- Forms the upper half of the two bearings in which a toy quadcopter's camera is tilted by hand.
- Datum: middle of the tilt axis; x along it, y to the rear, z up.
- Lower half: flat at z 0, cheeks at x ±8.5 to ±12.8, 1.1 mm screw pilots at (±10.65, 8.6). Screws are 1.4 × 4 with 2.7 mm heads.
- Camera: 16.6 wide. Its trunnions are 4 mm out to x ±10.2, then 2.6 mm out to ±11.5 with an O-ring of 2.5 × 1 on each, which wants 20% squeeze.
- Each trunnion has a key 1.2 wide, reaching 3.1 from the axis, out to x ±9.6. It points straight back at level; stop it 60° higher.
- A 6.8 mm wide ribbon rises at y 8.5 to 8.7; a wall stands at y 10.8.
- Friction: about 5 N·mm in all.
- Quantity: 200,000 a year.

Two separate bearing caps would be small, loose and handed. I join them by a cross bar, so one piece and two screws close both bearings. The bar is 1.1 mm thick and runs between the ribbon and the wall, about 0.5 mm from each.

The bores are 4.2 mm. Over the 2.6 mm seat that leaves 0.8 mm for the 1 mm ring, which is the 20% squeeze. Each bore is closed at its outer end, 0.2 mm beyond the trunnion, and that keeps the camera central.

A sector of 3.3 mm radius gives the key room, and its end wall is the stop at 60°. The sector rises to 3.1 mm and the cheek's flat top lies at 4.2 mm, which leaves 1.1 mm over it.

The screw heads sit in counterbores with 1.2 mm under them, so 2.8 mm of the screw enters the half below. It is moulded in ABS and parted at the flat face, where the core forms bores and sectors.

CAD program (build123d, mm):

```python
"""Camera mount, drawn in the quadcopter's coordinates: the middle of the tilt axis lies at x 0, y -42, z 13.6."""

import math
from build123d import *

DRAFT = 0.7  # degrees
CLEAR_D = 1.6
SINK_D = 2.9
GRIP = 1.2  # what a screw passes through before its thread bites
WAIST_FRONT = -31
TILT_Y = -42
TILT_Z = 13.6
TILT_RANGE = 60
CHEEK_X, CHEEK_R = (8.5, 12.8), 4.2
CHEEK_SCREW = (sum(CHEEK_X) / 2, -33.4)
JAW = [(TILT_Y, 10.3), (-34.6, 10.3), (WAIST_FRONT, 7.6)]  # y, z of the fork's underside
TRUNNION_D, TRUNNION_PLAY, TRUNNION_END, KEY_R, KEY_W, KEY_END = 4, 0.2, 11.5, 3.1, 1.2, 9.6


def polar(r, degrees, about=(0, 0)):
    return about[0] + r * math.cos(math.radians(degrees)), about[1] + r * math.sin(math.radians(degrees))


def lean(height, degrees=DRAFT):
    return height * math.tan(math.radians(degrees))


def outline(points, plane=Plane.XY):
    """A polygon on a plane; a third number rounds that corner."""
    with BuildSketch(plane) as sketch:
        Polygon(*[p[:2] for p in points], align=None)
        for p in points:
            if len(p) > 2:
                fillet(sketch.vertices().sort_by_distance((*p[:2], 0))[0], p[2])
    return sketch.sketch.face()


def rectangle(x0, x1, y0, y1, r=0):
    return [(x, y, r)[:3 if r else 2] for x, y in ((x0, y0), (x1, y0), (x1, y1), (x0, y1))]


def upright(points, root, tip, draft=DRAFT):
    """A plan outline drawn from the height root to the height tip, narrowing by its draft."""
    way = 1 if tip > root else -1
    face = outline([(p[0], way * p[1], *p[2:]) for p in points], Plane((0, 0, root), (1, 0, 0), (0, 0, way)))
    return Solid.extrude_taper(face, (0, 0, tip - root), draft) if draft else Solid.extrude(face, (0, 0, tip - root))


def rib(x0, x1, y0, y1, root, tip, draft=DRAFT):
    return upright(rectangle(x0, x1, y0, y1), root, tip, draft)


def across(points, x0, x1):
    """A side outline (y, z) drawn along x."""
    return Solid.extrude(outline(points, Plane.YZ.offset(x0)), (x1 - x0, 0, 0))


def peg(root, tip, d, tip_d=None):
    """A round boss or core pin from root to tip; with draft unless the tip's diameter is given."""
    way = Vector(tip) - Vector(root)
    plane = Plane(root, z_dir=way)
    tip_d = d - 2 * lean(way.length) if tip_d is None else tip_d
    return Solid.make_cylinder(d / 2, way.length, plane) if tip_d == d else Solid.make_cone(d / 2, tip_d / 2, way.length, plane)


def post(at, root, tip, d, tip_d=None):
    return peg((*at[:2], root), (*at[:2], tip), d, tip_d)


def counterbore(at, face, seat):
    """Room for a screw's head from a face to its seat, and the clearance hole beyond."""
    way = 1 if seat > face else -1
    return [post(at, face, seat, SINK_D + 2 * lean(abs(seat - face))), post(at, seat, seat + way * GRIP, CLEAR_D, CLEAR_D)]


def pair(*shapes):
    """Features of the +x side together with their mirror images."""
    return [*shapes, *(s.mirror(Plane.YZ) for s in shapes)]


def on_tilt_axis(x0, x1, d):
    return peg((x0, TILT_Y, TILT_Z), (x1, TILT_Y, TILT_Z), d, d)


def bearing(way):
    """The bore of the +x trunnion and its friction ring, and the sector that its key swings in."""
    centre, swing = (TILT_Y, TILT_Z), TILT_RANGE if way > 0 else 0
    start, end = polar(KEY_W / 2, -90, centre), polar(KEY_W / 2, swing + 90, centre)
    sector = [start, polar(5, 0, start), polar(6, swing / 2, centre), polar(5, swing, end), end]
    return [on_tilt_axis(CHEEK_X[0] - 1, TRUNNION_END + 0.2, TRUNNION_D + TRUNNION_PLAY), across(sector, CHEEK_X[0] - 1, KEY_END + 0.2) & on_tilt_axis(0, 12, 2 * KEY_R + 0.4)]


def cheek_pocket(way):
    return rib(CHEEK_X[0] + 1.15, CHEEK_X[1] - 1.15, TILT_Y + 3.2, CHEEK_SCREW[1] - 2.7, TILT_Z, TILT_Z + way * 2.2 + 0.8 * (way > 0))


def cheek(way):
    """The upper (1) or lower (-1) half of the fork's +x cheek."""
    rear = WAIST_FRONT - 0.3 if way > 0 else WAIST_FRONT + 0.6
    side = [(TILT_Y, TILT_Z), (TILT_Y, TILT_Z + CHEEK_R), (rear - 0.1, TILT_Z + CHEEK_R), (rear, TILT_Z)] if way > 0 else [
        (TILT_Y, TILT_Z), *JAW, (rear, JAW[-1][1]), (rear, TILT_Z)]
    with BuildPart() as half:
        add([across(side, *CHEEK_X), on_tilt_axis(*CHEEK_X, 2 * CHEEK_R)])
        add(rib(*CHEEK_X, -50, -25, TILT_Z, TILT_Z + way * 7), mode=Mode.INTERSECT)
        add([*bearing(way), cheek_pocket(way)], mode=Mode.SUBTRACT)
    return half.part.solid()


with BuildPart() as mount:
    add(pair(cheek(1)))
    add(rib(-CHEEK_X[0] - 0.5, CHEEK_X[0] + 0.5, WAIST_FRONT - 1.8, WAIST_FRONT - 0.7, TILT_Z, TILT_Z + CHEEK_R))  # cross bar
    add(pair(*counterbore(CHEEK_SCREW, TILT_Z + CHEEK_R, TILT_Z + GRIP)), mode=Mode.SUBTRACT)

result = mount.part
```
